A pushrod moves each aileron of a small unmanned aircraft through a lever fixed to the underside. Design that lever.

Measured from the hinge line:
- The pushrod's ball is held by an M2 screw and nut, 22 mm below the hinge line, and sits beside the lever.
- The aileron is a hollow shell of 0.3 mm laminate. Its nose has a 6.2 mm radius about the hinge, and two flat flanks close to an edge 44 mm aft.
- The push or pull is 42 N when the servo stalls, and reverses constantly.
- The lever must not work loose in the thin skin.
- It lives outdoors, in the airstream.

There is one lever on each side, so 120 a year.

Glued to the lower skin alone, the lever would peel 0.3 mm laminate with 42 N x 17 mm = 0.71 N m, since the ball lies about 17 mm below that skin. So a tongue 15 mm long passes through the lower skin and reaches up to the inside of the upper one, and both skins hold it. Shoulders ahead of and behind the tongue bear on the lower skin and set the depth.

The plate is 2.5 mm phenolic laminate, which bonds well to a laminate skin and is cut by laser. That chars the edges, and it is by its edges that the skins hold the lever, so they are sanded back to clean laminate before bonding. Where it passes through the skin only the tongue's 15 mm carry the bending, at some 8 MPa, against the 100 MPa or so at which such laminate breaks. Just below the skin it is about 21 mm wide, and the stress is only some 4 MPa. From there it tapers to a 3.4 mm radius round the ball's screw, to keep it small in the airstream.

The screw's hole is 2.2 mm and is drilled in a jig, since its distance from the hinge sets the aileron's travel.

The part in FreeCAD (millimetres):

```python
"""Aileron horn."""

import math
import FreeCAD as App
import Part
from FreeCAD import Vector

GLUE = 0.1  # bond line
FLAP_CHORD = 44
FLAP_SKIN = 0.3
AILERON_R = 6.2
HORN = 22
HORN_T = 2.5
HORN_TONGUE = (5, 20)
sin, cos, tan = (lambda a, f=f: f(math.radians(a)) for f in (math.sin, math.cos, math.tan))


def at(y, z):
    return Vector(-HORN_T / 2, y, z)


def plate(wire):
    return Part.Face(wire).extrude(Vector(HORN_T, 0, 0))


def polygon(*points):
    return Part.makePolygon([at(*p) for p in points + points[:1]])


def circle(radius):
    return Part.Wire(Part.Circle(at(0, -HORN), Vector(1, 0, 0), radius).toShape())


def flap_lean(radius):
    """Of the flanks, which run from the round nose to the trailing edge."""
    return math.degrees(math.asin((radius - FLAP_SKIN - GLUE / 2) / FLAP_CHORD))


def flap_section(radius, inset=0, thinnest=0):
    """A round nose about the hinge, and two flanks, as far aft as they lie so far apart."""
    lean, r = flap_lean(radius), radius - inset
    end = min(FLAP_CHORD, (r - thinnest / 2) / sin(lean))
    high = (r - end * sin(lean)) / cos(lean)
    top, bottom = at(r * sin(lean), r * cos(lean)), at(r * sin(lean), -r * cos(lean))
    nose = Part.Arc(top, at(-r, 0), bottom).toShape()
    flanks = Part.makePolygon([bottom, at(end, -high), at(end, high), top])
    return Part.Wire([nose] + flanks.Edges)


radius = AILERON_R

part = plate(polygon((1.5, 0), (1.5, -9), (-3.1, 1.2 - HORN), (2.5, -HORN - 2.2), (HORN_TONGUE[1] + 3, -6), (HORN_TONGUE[1] + 3, 0)))
part = part.fuse(plate(circle(3.4)))
part = part.cut(plate(circle(1.1)))
part = part.cut(plate(flap_section(radius, -GLUE)))
tops = [(y, (radius - FLAP_SKIN - GLUE) / cos(flap_lean(radius)) - y * tan(flap_lean(radius))) for y in HORN_TONGUE[::-1]]
part = part.fuse(plate(polygon(*((y, -radius - 1) for y in HORN_TONGUE), *tops)))

result = part.removeSplitter()
Part.show(result)
```
